This pin carries the wrist of a painting robot in the forked tip of its forearm. All positions are along the pivot, from the mid-plane.

The fork's walls run from 50 to 56 mm on each side, with 19 mm bores, counterbored to 26.4 mm and 3 mm deep from outside. The wrist lies between them, 96 mm wide, with a ball bearing 15 x 28 x 7 flush in each side and a spacer between their inner rings. On the far side a bush fills the fork's bore and presses on the inner ring at −48 mm. It has a 15 mm bore out to −51.5 mm, and an M6 x 16 screw comes through it from outside, with about 11 mm showing inside.

The pin goes in from the near side, and the outside should stay smooth for wiping. Reckon with 2.5 kN across the pivot, shared by both walls. 150 a year.

The pin has to locate both bearings and close the stack of inner rings with one screw. I turn it from C45 bar and finish the head in a second chucking.

Its journal is 14.99 mm, a close sliding fit in both bearings. It ends at −51 mm, 3 mm inside the bush and 0.5 mm short of its floor, so the screw pulls on the rings and not on the pin's end. An M6 thread, 13 mm deep, takes that screw.

At +48 mm the pin steps up to 18.96 mm. This shoulder presses on the near inner ring and fills the fork's bore. The head, 26 mm across and 3 mm thick, lies flush in the counterbore.

The head has a 6 mm hexagon socket, 4 mm deep, in the middle of its face, for a key from the near side. With a plain round head nothing would hold the pin while the screw is tightened or undone: the bearings let pin, rings and bush turn together with the screw. I broach the socket in the second chucking, over a 6.1 mm hole drilled 5 mm deep, whose point ends at +49.9 mm, short of the journal. Once the screw is tight, a flush plastic plug closes the socket and keeps the outside smooth; it is picked out before the screw is undone.

Each wall carries 1.25 kN, 7 mm from the bearing's middle: 8.75 N m / 331 mm³ = 26 MPa. Stiffness and the bearing's bore set the diameter, not strength.

The model, in build123d:

```python
"""Pivot pin."""

import math
from build123d import *

SLIP = 0.04
LEAD_IN = 0.5
PITCH = {3: 0.5, 4: 0.7, 5: 0.8, 6: 1, 8: 1.25, 10: 1.5, 12: 1.75, 14: 1.5, 16: 2, 20: 1.5}  # M14 and M20 are fine
TAP_DRILL = {3: 2.5, 4: 3.3, 5: 4.2, 6: 5, 8: 6.8, 10: 8.5, 12: 10.2, 14: 12.5, 16: 14, 20: 18.5}
BRACKET_HALF = 56
PIVOT_BEARING, PIVOT_SEAT, PIVOT_CAP, PIVOT_CAP_T = (15, 28, 7), 19, 26, 3  # 6902
WRIST_HALF = 48
PIVOT_KEY, PIVOT_KEY_DEPTH = 6, 4  # hexagon socket in the head
CUT = Mode.SUBTRACT


def under(z, points):
    """Places on a face that looks down."""
    return [Pos(x, y, z) * Rot(180, 0, 0) for x, y in points]


class Round(float):
    """As the third number of a profile's corner: a radius in place of a chamfer."""


def broken(profile):
    """The corners of a turned profile; a third number chamfers that corner."""
    points = []
    for before, here, after in zip(profile[-1:] + profile[:-1], profile, profile[1:] + profile[:1]):
        corner = Vector(here[:2])
        steps = [(Vector(other[:2]) - corner).normalized() * here[2] for other in (before, after)] if len(here) > 2 else [Vector()]
        points += [(round((corner + step).X, 4), round((corner + step).Y, 4)) for step in steps]
    return points


def turned(profile):
    """A body of revolution about Z from (radius, z) corners."""
    rounds = [corner for corner in profile if isinstance(corner[-1], Round)]
    with BuildPart(mode=Mode.PRIVATE) as body:
        with BuildSketch(Plane.XZ) as section:
            Polygon(*broken([corner[:2] if corner in rounds else corner for corner in profile]), align=None)
            for r, z, radius in rounds:
                fillet(section.vertices().sort_by_distance((r, z))[0], radius)
        revolve(axis=Axis.Z)
    return body.part


def drill_point(d):
    return d / 2 / math.tan(math.radians(70))


def tapped(size, depth):
    """A blind thread, with the tap drill three pitches deeper."""
    core, floor = TAP_DRILL[size], depth + 3 * PITCH[size]
    return turned([(0, 0), (size / 2, 0), (size / 2, -depth), (core / 2, -depth), (core / 2, -floor), (0, -floor - drill_point(core))])


def holes(tool, places):
    """Cuts the tool from the piece that is being built, at each place."""
    with Locations(*places):
        add(tool, mode=CUT)


CAP_Z, SLEEVE_R = BRACKET_HALF - PIVOT_CAP_T, (PIVOT_SEAT - SLIP) / 2
PIN_R, PIN_END = (PIVOT_BEARING[0] - 0.01) / 2, -WRIST_HALF - 3
PIVOT_CAP_PROFILE = [(SLEEVE_R, WRIST_HALF, 0.3), (SLEEVE_R, CAP_Z), (PIVOT_CAP / 2, CAP_Z), (PIVOT_CAP / 2, BRACKET_HALF, 0.3)]
PIVOT_PIN_OUTSIDE = [(PIN_R, PIN_END, LEAD_IN), (PIN_R, WRIST_HALF), *PIVOT_CAP_PROFILE]

with BuildPart() as pin:
    add(turned([(0, PIN_END), *PIVOT_PIN_OUTSIDE, (0, BRACKET_HALF)]))
    holes(tapped(6, 13), under(PIN_END, [(0, 0)]))
    with BuildSketch(Plane.XY.offset(BRACKET_HALF)):  # for the key that holds the pin while its screw is turned
        RegularPolygon(PIVOT_KEY / 2, 6, major_radius=False)
    extrude(amount=-PIVOT_KEY_DEPTH, mode=CUT)
    pilot, floor = (PIVOT_KEY + 0.1) / 2, PIVOT_KEY_DEPTH + 1  # drilled first, with room for the broach's chips
    holes(turned([(0, 0), (pilot, 0), (pilot, -floor), (0, -floor - drill_point(2 * pilot))]), [Pos(0, 0, BRACKET_HALF)])

result = pin.part
```
